Below and beside the round window of an underwater vehicle, a cowl ties the two side frames together and keeps the window's flange in its tube. Millimetres: x across, y aft from the window's face, z up from its axis.

- Frames end at y 22.5, x ±87 to ±99, with M5 threads at z -65 and M4 threads at z 28, both at x ±93.
- Window: 171 across, y 0 to 12, with side tabs reaching x ±89, 26 high. It must not turn.
- Flange collar: 176 across, y 12 to 22. Pressure left inside can push it forward with 290 N, shared with the roof above.
- The roof fills the space over the window, down to z 58.
- A lamp pod on each side needs an M4 thread at x ±102, z 50, on face y 4.
- Sea water, sun, knocks against piles.
- One needed.

The frames, window and roof leave a U-shaped piece 18.5 mm deep. I print it in ASA, flat on the face that meets the frames, so that this face comes out true; only the lip needs supports.

The bore has two steps. It is 177 mm round the collar and 172 mm ahead of it, so a lip almost 8 mm deep overlaps the collar by 2 mm. The lip stops 0.2 mm short of the collar, so the cowl seats on the frames and not on the flange.

Notches 27.6 mm high take the window's tabs and keep it from turning. The M5 screws low down pass through the full depth. The upper M4 screws sit in wells over a 14 mm grip, below the front face. The cheeks widen to x ±108 to give the lamp pods' inserts some plastic all round.

CAD program (CadQuery, mm):

```python
"""Front cowl. The lower half of the ring round the port; its notches key the port's tabs, and its lip holds the flange."""

import cadquery as cq

SIDES = (1, -1)
PORT_T = 12
PORT_TAB_X, PORT_TAB_H = 89, 26
TUBE_L = 300
COLLAR_D = 176
COLLAR_T = 10
TUBE_Y = PORT_T + COLLAR_T
MID_Y = TUBE_Y + TUBE_L / 2
END_PLAY = 0.2
FRAME_X, FRAME_T, FRAME_L = 87, 12, 299
FRAME_TOP = 58
HALF_W = FRAME_X + FRAME_T
FRAME_MID = FRAME_X + FRAME_T / 2
FRAME_Y = MID_Y - FRAME_L / 2
ROOF_TOP = 131
NOSE_Y = 4
BROW_X = 60
CHIN_BOTTOM, CHEEK_X, CHIN_BOLT_Z, CHIN_SCREW_Z, PORT_ROOM = -95, 108, -65, 28, 172
POD_SCREW = (102, 50)
CLEAR = {2.5: 2.9, 3: 3.4, 4: 4.5, 5: 5.5, 6: 6.4}
HEAD_ROOM = {3: 6.4, 4: 8, 5: 9.6}
INSERT_L = {3: 5, 4: 6, 5: 8}


def station(y):
    """The plane across the hull at y, with x to the right and z up."""
    return cq.Workplane("XZ", origin=(0, y, 0))


def both(half):
    return [*half, *((-x, y) for x, y in reversed(half) if x)]


CHEEK_SEATS = [(s * POD_SCREW[0], POD_SCREW[1]) for s in SIDES]
CHIN_BOLT_SEATS = [(s * FRAME_MID, CHIN_BOLT_Z) for s in SIDES]
CHIN_SCREW_SEATS = [(s * FRAME_MID, CHIN_SCREW_Z) for s in SIDES]


def saddle(y0, y1, d):
    return station(y0).circle(d / 2).extrude(y0 - y1)


half = [(CHEEK_X, FRAME_TOP - 0.3), (CHEEK_X, 0), (HALF_W, -4), (HALF_W, -46),
        (CHEEK_X - 3, -55), (CHEEK_X - 3, -86), (70, -88), (45, CHIN_BOTTOM)]
cowl = (
    station(NOSE_Y)
    .polyline(both(half)).close()
    .extrude(NOSE_Y - FRAME_Y)
    .edges("|Y").fillet(3)
    # A lip round the port stands ahead of the front flange's collar, and keeps the flange in the tube.
    .cut(saddle(0, FRAME_Y, PORT_ROOM))
    .cut(saddle(PORT_T - END_PLAY, FRAME_Y, COLLAR_D + 1))
    .moveTo(0, ROOF_TOP / 2).rect(2 * (BROW_X + 8), ROOF_TOP).cutThruAll()
    .moveTo(0, 0).rect(2 * (PORT_TAB_X + 0.5), PORT_TAB_H + 1.6).cutThruAll()
    # Clearance holes under the heads, and wells over them.
    .pushPoints(CHIN_BOLT_SEATS).hole(CLEAR[5])
    .pushPoints(CHIN_SCREW_SEATS).cboreHole(CLEAR[4], HEAD_ROOM[4], FRAME_Y - 14 - NOSE_Y)
    .pushPoints(CHEEK_SEATS).circle((4 + 1) / 2).cutBlind(-(INSERT_L[4] + 2))
)

result = cowl
```
